In a prosthetic knee this block holds the 10 mm axle on which two side links swing, and the axle must not turn in it. Taking that axle as datum, y to the rear and z up, the block sits in a 33 mm wide pocket with a 0.5 mm shim on each side and hangs on 8 mm cross pins at y 36, z -52 and y 20.5, z -24.5; a link 12.9 mm wide works behind it and dips over its top, and a rocker 20.4 mm wide moves between its lower parts, its round eye of 9 mm radius having to land on the block when the eye's centre reaches y 30.2, z -13.9. In front of the lower parts are the pocket's front wall, with its rear face at y 11.5 and its top at z -22, and the rocker's toe, 31.9 mm wide, which rests at y 9.7 to 19.5 and z -48.5 to -43.5 and sinks from there. The side links press on the axle with 3.5 kN in walking and 7.2 kN in proof, downward and 21 degrees forward, and the yearly need is 600.

The load comes in well ahead of the pins, so the block is a bracket: a solid head round the axle and two legs reaching down and back to the pins. With the pin pairs 32 mm apart it cannot turn. I mill it from 7075-T6, profiling and boring from the sides so that all cross holes share a setting.

It is 31.9 mm wide, which leaves 0.05 mm a side beside the shims. A 14 mm channel at the rear clears the link. Farther back it opens to 21.2 mm for the rocker, leaving legs 5.35 mm thick. The step between the two widths, at y 21.2, is where the rocker's eye lands. A 13.8 mm notch in the top lets the link dip; its floor stays 1 mm above the axle's bore.

A 1 mm slit and an M5 screw 9 mm from the axis clamp the axle, and the screw is reached from the front and below.

The part in CadQuery (millimetres):

```python
"""Centre block, with its origin on the axle's axis.

B, C, H, FRAME_FRONT, BLOCK_SCREW_AT and BLOCK_DOWEL_AT are measured from a point 29 mm behind that axis and 134.5 mm below it.
"""

import math
import cadquery as cq

B = (-29, 134.5)                          # side links to centre block
C = (6, 124)                              # rear link to rocker
H = (28, 88)                              # rocker to frame
ROCK = 8
AXLE = 10
SHIM, END_PLAY = 0.5, 0.05
LEAD = 0.4
EDGE = 0.5
DOWEL_GRIP = 0.02
FRAME_FRONT = -20.5
POCKET_HALF = 16.5
FRONT_WALL = 3
INNER_HALF = POCKET_HALF - SHIM - END_PLAY                        # half the block's width
ROCKER_HALF = 10.2
ROCKER_EYE_R = 9
BLOCK_SCREW_AT, BLOCK_DOWEL_AT, BLOCK_DOWEL = (7, 82.5), (-8.5, 110), (8, 20)
BLOCK_R, BLOCK_FACE, BLOCK_STEP = 10.5, 52, -20.3                 # the sloping face looks 52 degrees down
BLOCK_WAIST, WAIST_R = FRAME_FRONT + FRONT_WALL + 0.7 - B[0], 3
LEG_R, LEG_KNEE, LEG_HOLLOW, LEG_BACK_AT, LEG_BACK_R = 9, (-31.5, 4), (18, -44.5, -7), 28, 10
BLOCK_NOTCH_W, BLOCK_NOTCH_Z, BLOCK_NOTCH_R = 13.8, 6, 3.2
CHANNEL_HALF, CHANNEL_Y, LEG_IN = 7, 13.4, ROCKER_HALF + 0.4
LUG_ROOM_R, LUG_ROOM_Y = 30, 11.8         # hollow in the channel's floor: the rear link's lug swings in it with the rocker on its stop
PINCH_AT, PINCH_SLIT, PINCH_SLIT_WAY, PINCH_SLIT_AT, JAW_TOP, JAW_R = 9, 1, -18, 2, 8.5, 4      # along and across the sloping face
PINCH_THREAD = 5
PIVOT_D = 8
CLEARANCE = {3: 3.2, 4: 4.3, 5: 5.3, 6: 6.6, 10: 10.5}
SIDES = (1, -1)


def rel(point, origin):
    return point[0] - origin[0], point[1] - origin[1]


def polar(origin, angle, along, across=0):
    """The point so far along the direction of angle, and so far to its left."""
    c, s = math.cos(math.radians(angle)), math.sin(math.radians(angle))
    return origin[0] + along * c - across * s, origin[1] + along * s + across * c


def bearing_of(start, end):
    return math.degrees(math.atan2(end[1] - start[1], end[0] - start[0]))


def tangent(first, second):
    """Direction of the line that leaves one circle (u, v, r) for the next, anticlockwise round the outline."""
    return bearing_of(first, second) + math.degrees(math.asin((first[2] - second[2]) / math.dist(first[:2], second[:2])))


def belt(workplane, *circles):
    """Outline drawn anticlockwise round circles (u, v, r): r < 0 for a hollow, 0 for a corner."""
    ways = [tangent(a, b) for a, b in zip(circles, circles[1:] + circles[:1])]
    outline = workplane.moveTo(*polar(circles[0], ways[-1], 0, -circles[0][2]))
    for k, circle in enumerate(circles):
        come, go, after, r = ways[k - 1], ways[k], circles[(k + 1) % len(circles)], circle[2]
        if r:
            sweep = (go - come) % 360 if r > 0 else -((come - go) % 360)
            outline = outline.threePointArc(polar(circle, come + sweep / 2, 0, -r), polar(circle, go, 0, -r))
        outline = outline.lineTo(*polar(after, go, 0, -after[2]))
    return outline.close()


def turned(*points):
    """Solid of revolution about z through (diameter, z)."""
    return cq.Workplane("XZ").polyline([(d / 2, z) for d, z in points]).close().revolve(360, (0, 0, 0), (0, 1, 0)).val()


def hole(at, along, *steps, lead=LEAD):
    """Room of a stepped hole: (diameter, depth) from the mouth inward, with a lead-in."""
    points, depth = [(0, 0), (steps[0][0] + 2 * lead, 0)], lead
    for d, to in steps:
        points += [(d, depth), (d, to)]
        depth = to
    points.append((0, depth))
    return turned(*dict.fromkeys(points)).moved(cq.Plane(origin=at, normal=along).location)


PINCH_WAY = BLOCK_FACE - 90                                              # direction of the block's face


def on_slit(point):
    """A point of the block, along and above the direction of its slit."""
    return polar((0, 0), -PINCH_SLIT_WAY, *point)


JAW_CORNER = polar((0, 0), PINCH_WAY, PINCH_AT, JAW_TOP - JAW_R)
JAW_END = on_slit(JAW_CORNER)[0] + JAW_R
SLIT_FLOOR = on_slit(polar((0, 0), PINCH_WAY, PINCH_AT, PINCH_SLIT_AT))[1] - PINCH_SLIT / 2
C_AT_STOP = rel(polar(H, ROCK, *rel(C, H)), B)
ROCK_STOP_Y = C_AT_STOP[0] - ROCKER_EYE_R       # the rocker's eye lands here
LUG_ROOM_AT = (LUG_ROOM_Y + LUG_ROOM_R, C_AT_STOP[1])


def block_outline(workplane):
    edge, (knee_z, knee_r) = polar((0, 0), PINCH_WAY, 0, -BLOCK_R), LEG_KNEE
    face_end = (edge[0] + (BLOCK_STEP - edge[1]) / math.tan(math.radians(PINCH_WAY)), BLOCK_STEP)
    return belt(workplane, (0, 0, BLOCK_R), (*face_end, 0), (BLOCK_WAIST - WAIST_R, BLOCK_STEP - WAIST_R, -WAIST_R),
                (BLOCK_WAIST + knee_r, knee_z, knee_r), LEG_HOLLOW, (*rel(BLOCK_SCREW_AT, B), LEG_R),
                (*polar((0, 0), PINCH_SLIT_WAY, LEG_BACK_AT, SLIT_FLOOR - LEG_BACK_R), LEG_BACK_R),
                (*polar((0, 0), PINCH_SLIT_WAY, JAW_END, SLIT_FLOOR), 0), (*JAW_CORNER, JAW_R))


def make_centre_block():
    side_plane = cq.Workplane("YZ", origin=(-INNER_HALF, 0, 0))
    block = block_outline(side_plane).extrude(2 * INNER_HALF).faces("|X").edges().chamfer(EDGE)

    # slit of the clamp on axle B
    slit = (
        cq.Workplane("YZ", origin=(-INNER_HALF, 0, 0))
        .polyline([polar((0, 0), PINCH_SLIT_WAY, along, SLIT_FLOOR + across)
                   for along, across in ((0, 0), (JAW_END + 1, 0), (JAW_END + 1, PINCH_SLIT), (0, PINCH_SLIT))])
        .close()
        .extrude(2 * INNER_HALF)
    )
    block = block.cut(slit)

    # notch for the rear link's nose
    notch = (
        cq.Workplane("XY")
        .box(BLOCK_NOTCH_W, 40, 20, centered=(True, True, False))
        .edges("|Y").fillet(BLOCK_NOTCH_R)
        .translate((0, 0, BLOCK_NOTCH_Z))
    )
    block = block.cut(notch)

    for half, floor in ((CHANNEL_HALF, CHANNEL_Y), (LEG_IN, ROCK_STOP_Y)):  # channels for the links and for the rocker
        block = block.cut(cq.Workplane("XY").box(2 * half, 40, 140, centered=(True, False, True)).translate((0, floor, 0)))

    # room for the lug
    lug_room = cq.Workplane("YZ", origin=(-CHANNEL_HALF, 0, 0)).moveTo(*LUG_ROOM_AT).circle(LUG_ROOM_R).extrude(2 * CHANNEL_HALF)
    block = block.cut(lug_room)

    for side in SIDES:
        for at, d in ((B, AXLE), (BLOCK_SCREW_AT, PIVOT_D), (BLOCK_DOWEL_AT, BLOCK_DOWEL[0] - DOWEL_GRIP)):
            block = block.cut(hole((side * INNER_HALF, *rel(at, B)), (-side, 0, 0), (d, INNER_HALF)))

    return block.cut(hole((0, *polar((0, 0), PINCH_WAY, PINCH_AT, -BLOCK_R)), (0, *polar((0, 0), PINCH_WAY, 0, 1)),
                          (CLEARANCE[PINCH_THREAD], BLOCK_R + PINCH_SLIT_AT + PINCH_SLIT / 2),
                          (PINCH_THREAD, BLOCK_R + JAW_TOP + 2), lead=0))


result = make_centre_block()
```
